A portal post of 60 by 100 mm steel tube, closed at its upper end, has to stand on a machine's deck. The post is welded to this piece, and the joint must come apart at the deck for transport. With the post's centre as datum, the deck has four M8 threads at 24 mm either side in x and 66 mm in y, and its edge lies 40 mm away in x. When the drive on the portal pulls at its peak, the post's base sees 1.0 kN sideways and 350 N m, tipping it in x. The welded portal is heated in an oven for coating. Make 80 a year.

Tipping in x pulls on two screws. The plate turns about its far edge, 38 mm from centre, so the lever is 24 + 38 = 62 mm and each screw takes 350,000 / 62 / 2 = 2.8 kN. The screws lie 16 mm beyond the post's face, and the plate bends over that distance. In 12 mm S235, with half the plate's width to each screw, the stress is 2,800 x 16 / (38 x 12² / 6) = 49 MPa. At 6 mm it would be near 200 MPa.

The plate is 76 x 160 mm, which stays 2 mm inside the deck's edge. M8 heads end 9.5 mm from the post, leaving room for the weld.

A 20 mm hole in the middle vents the closed post in the oven. Laser cutting and four drilled 9 mm holes complete it.

The model, in CadQuery:

```python
"""Rear foot."""

import cadquery as cq

CLEAR = {3: 3.4, 4: 4.5, 5: 5.5, 6: 6.6, 8: 9, 10: 11}
FOOT_T = 12
POST_WAY_D = 20

foot = (
    cq.Workplane("XY")
    .box(76, 160, FOOT_T, centered=(True, True, False))
    .edges("|Z")
    .fillet(5)
)

REAR_FOOT_HOLES = cq.Workplane("XY").rarray(48, 132, 2, 2).circle(CLEAR[8] / 2).extrude(FOOT_T)
foot = foot.cut(REAR_FOOT_HOLES)
foot = foot.cut(cq.Workplane("XY").circle(POST_WAY_D / 2).extrude(FOOT_T))  # vent

result = foot
```
